The middle pole of the disconnector has to be connected to the middle common bar above it, past the rear common bar, which is another phase. We need 400 of these connectors a year.

The datum is the lower bolt on the disconnector's upright copper pad, at the pad's front face. The pad is 40 mm wide and takes two M10 bolts, the second 30 mm higher. The common bar to be reached runs from left to right, 50 mm wide. Its underside is 186 mm above the datum and its middle 174 mm in front, with one M12 bolt there. The rear common bar is as wide and as high, but its front edge is only 1 mm behind the pad's face.

Keep 125 mm of air to that bar. The connector carries 400 A in still air, below 2.5 A/mm² on the full section. A short circuit of 50 kA peak pushes it left or right with 2.4 N/mm. The air can be damp.

A bar that went straight up from the pad would pass 1 mm from the rear common bar, which is another phase. So the connector turns forward early, passes underneath, and rises only when it is clear.

I bend it from drawn copper, 40 x 5 mm, and tin it for damp joints. The current density is 400/200 = 2 A/mm²; 4 mm stock would stand right at the limit. The 40 mm width matches the pad and lies in the direction of the short-circuit push.

Three right-angle bends do it. The level leg runs 51 mm above the lower bolt, which leaves 132 mm of air up to the rear bar. The second upright stands 142 mm in front of the pad and keeps 140 mm from that bar's edge. The top turns forward and lies flat under the common bar.

The first bend starts 13 mm above the upper M10 bolt, so that its 23 mm washer still seats on flat copper.

The part in FreeCAD (millimetres):

```python
"""Riser B.

The origin is the middle of the bar's lower end, 15 under the lower pad bolt and 2.5 in front of the pad's face.
X points to the right, Y to the rear and Z up.
"""

import math

import FreeCAD as App
import Part
from FreeCAD import Vector

HEIGHT = 2320
BLOCK = (92, 100, 100)
FOOT = BLOCK[2]
TOP = FOOT + HEIGHT
ANGLE, ANGLE_T = 50, 4
BAR = (40, 5)
PALM_T = 6
INSULATOR_H = 130
BUSBAR = (50, 6)
BUSBAR_Y = (560, 760, 960)
BEAM_Z = TOP - ANGLE_T - ANGLE
BEARER = (80, 480, 12)
BUSBAR_Z = BEAM_Z - BEARER[2] - INSULATOR_H - BUSBAR[1]
HINGE_Z = 1670
BLADE_SPAN = 300
JAW_Z = HINGE_Z + BLADE_SPAN
BASE_Y = 1070
PAD_Y = BASE_Y - INSULATOR_H
PAD_HOLES = (62, 92)
CLEAR = {3: 3.4, 4: 4.5, 5: 5.5, 6: 6.6, 8: 9, 10: 11, 12: 13.5}


def outline(corners):
    """A face through (point, radius) corners; a radius above 0 rounds that corner."""
    bends = []
    for i, (point, radius) in enumerate(corners):
        if not radius:
            bends.append((point, None, point))
            continue
        back = (corners[i - 1][0] - point).normalize()
        ahead = (corners[(i + 1) % len(corners)][0] - point).normalize()
        half = back.getAngle(ahead) / 2
        reach = radius / math.tan(half)
        middle = point + (back + ahead).normalize() * (radius / math.sin(half) - radius)
        bends.append((point + back * reach, middle, point + ahead * reach))
    edges = []
    for i, (start, middle, end) in enumerate(bends):
        edges.append(Part.LineSegment(bends[i - 1][2], start).toShape())
        if middle:
            edges.append(Part.Arc(start, middle, end).toShape())
    return Part.Face(Part.Wire(edges))


def strip(points, t):
    """The edge view of sheet or bar bent along a centre line; the inside radius is one thickness."""
    ways = [(b - a).normalize() for a, b in zip(points, points[1:])]
    sides = {1: [], -1: []}
    for point, before, after in zip(points, ways[:1] + ways, ways + ways[-1:]):
        mitre = Vector(0, -before.z - after.z, before.y + after.y) * (1 / (1 + before.dot(after)))
        turn = before.cross(after).x
        for side, corners in sides.items():
            radius = 0 if abs(turn) < 1e-6 else t if turn * side > 0 else 2 * t
            corners.append((point + mitre * (side * t / 2), radius))
    return outline(sides[-1] + sides[1][::-1])


def conductor(path, section, first, last):
    """A bent bar; first and last list (thread, distance from that end) for its bolt holes."""
    width, t = section
    points = [Vector(0, y - path[0][0], z - path[0][1]) for y, z in path]
    bar = strip(points, t).translated(Vector(-width / 2, 0, 0)).extrude(Vector(width, 0, 0))
    holes = []
    for end, inner, bolts in ((points[0], points[1], first), (points[-1], points[-2], last)):
        way = (inner - end).normalize()
        normal = Vector(1, 0, 0).cross(way)
        for thread, distance in bolts:
            start = end + way * distance - normal * t
            holes.append(Part.makeCylinder(CLEAR[thread] / 2, 2 * t, start, normal))
    return bar.cut(holes)


PAD_BAR_Y = PAD_Y - PALM_T - BAR[1] / 2
RISER_FOOT = (PAD_BAR_Y, JAW_Z + PAD_HOLES[0] - 15)
PAD_BOLTS = [(10, 15), (10, 15 + PAD_HOLES[1] - PAD_HOLES[0])]


def riser_line(phase):
    """From the disconnector's pad to its common bar; phases 0 and 1 pass 132 under the bars behind their own."""
    y, top, level = BUSBAR_Y[phase], BUSBAR_Z - BAR[1] / 2, BUSBAR_Z - 135
    if y > PAD_BAR_Y:
        way = [(PAD_BAR_Y, top), (y + 22, top)]
    else:
        way = [(PAD_BAR_Y, level), (y + 32, level), (y + 32, top), (y - 22, top)]
    return [RISER_FOOT] + way


phase = 1

result = conductor(riser_line(phase), BAR, PAD_BOLTS, [(12, 22)])
Part.show(result)
```
